- Backs up the front post of a drawer cabinet, where drawers are held shut. One stands behind each post.
- Measured from the side wall's inner face, the post's back face, and the upper edge of the floor's flange.
- The post is 1 mm sheet with five openings for the drawer slides. Each starts 12 mm from the wall and runs inwards to the post's edge at 32 mm. It is 32 mm high, centred 27.5 mm up and then every 72 mm.
- Left side: a catch reaches behind the opening's outer edge, to 9.5 mm from the wall. Its shoulder stands 3 mm behind the post.
- Right side: a lock bar slides up and down 1.8 mm behind the post.
- Slide supports begin on the wall 22 mm behind the post.
- Pull towards the front: 150 N at one opening.
- 4,000 a year, for damp vans.

The post alone is too thin: 150 N at a 12 mm lever, spread over the 32 mm opening, gives 340 MPa in 1 mm sheet. A second layer has to fit within the 1.8 mm left by the lock bar. I use 1.5 mm S235, which sees 150 MPa even if it carries the pull alone. That leaves 0.3 mm of play to the bar and 1.5 mm to the catch.

The piece is an angle with 22 mm legs. One leg lies on the post; the other is welded to the wall and ends where the slide supports begin. Five notches, 10 mm deep and 32 mm high, carry the post's openings through, with their outer edges in line.

It is laser cut with one bend, spot welded, and coated with the housing. At 343 mm long with the notches centred on its length, the same piece turns over to serve the other side.

The model, in FreeCAD:

```python
"""Keeper, as it stands on the right. Its outer corner lies on the z axis, and z = 0 is at mid-length, 171.5 mm above the floor's flange."""

import FreeCAD as App
import Part
from FreeCAD import Vector

WIDTH = 416
SIDE = WIDTH / 2
SHEET = 1
RAIL = 36  # height of the top and bottom front rails
PAN_FLANGE = RAIL  # spot-weld lap of top and bottom; the keepers and the slide supports stand on its edge
NOTCH_X = SIDE - 13  # outer edge of the notches; the catches hook behind it
NOTCH_LOW, NOTCH_HIGH = 8, 40  # above a drawer's lower edge, like all heights of a drawer
NOTCH_R = 1
LEVELS, PITCH, LOWEST = 5, 72, 39.5
LEVEL_Z = [LOWEST + PITCH * n for n in reversed(range(LEVELS))]
SLIDE_Z = 24
KEEPER_LEG, KEEPER_X = 22, SIDE - 23  # along the wall, and its inner edge
CARRIER_T = 1.5
CARRIER_Z = LEVEL_Z[LEVELS // 2] + SLIDE_Z
CARRIER_L = 2 * (CARRIER_Z - PAN_FLANGE)


def nearest_edge(shape, point):
    return min(shape.Edges, key=lambda e: e.CenterOfMass.distanceToPoint(point))


wall = SIDE - SHEET
profile = [
    Vector(x, y, -CARRIER_L / 2)
    for x, y in [
        (KEEPER_X - wall, 0),
        (0, 0),
        (0, KEEPER_LEG),
        (-CARRIER_T, KEEPER_LEG),
        (-CARRIER_T, CARRIER_T),
        (KEEPER_X - wall, CARRIER_T),
    ]
]
keeper = Part.Face(Part.makePolygon(profile + profile[:1])).extrude(Vector(0, 0, CARRIER_L))
keeper = keeper.makeFillet(2 * CARRIER_T, [nearest_edge(keeper, Vector(0, 0, 0))])
keeper = keeper.makeFillet(CARRIER_T, [nearest_edge(keeper, Vector(-CARRIER_T, CARRIER_T, 0))])

notch_w = 2 * (NOTCH_X - KEEPER_X)
notch_h = NOTCH_HIGH - NOTCH_LOW
notch = Part.makeBox(
    notch_w, CARRIER_T, notch_h, Vector(KEEPER_X - wall - notch_w / 2, 0, -notch_h / 2)
)
notch = notch.makeFillet(
    NOTCH_R, [e for e in notch.Edges if abs(e.tangentAt(e.FirstParameter).y) > 0.5]
)
notches = [notch.translated(Vector(0, 0, z - LEVEL_Z[LEVELS // 2])) for z in LEVEL_Z]

result = keeper.cut(notches)
Part.show(result)
```
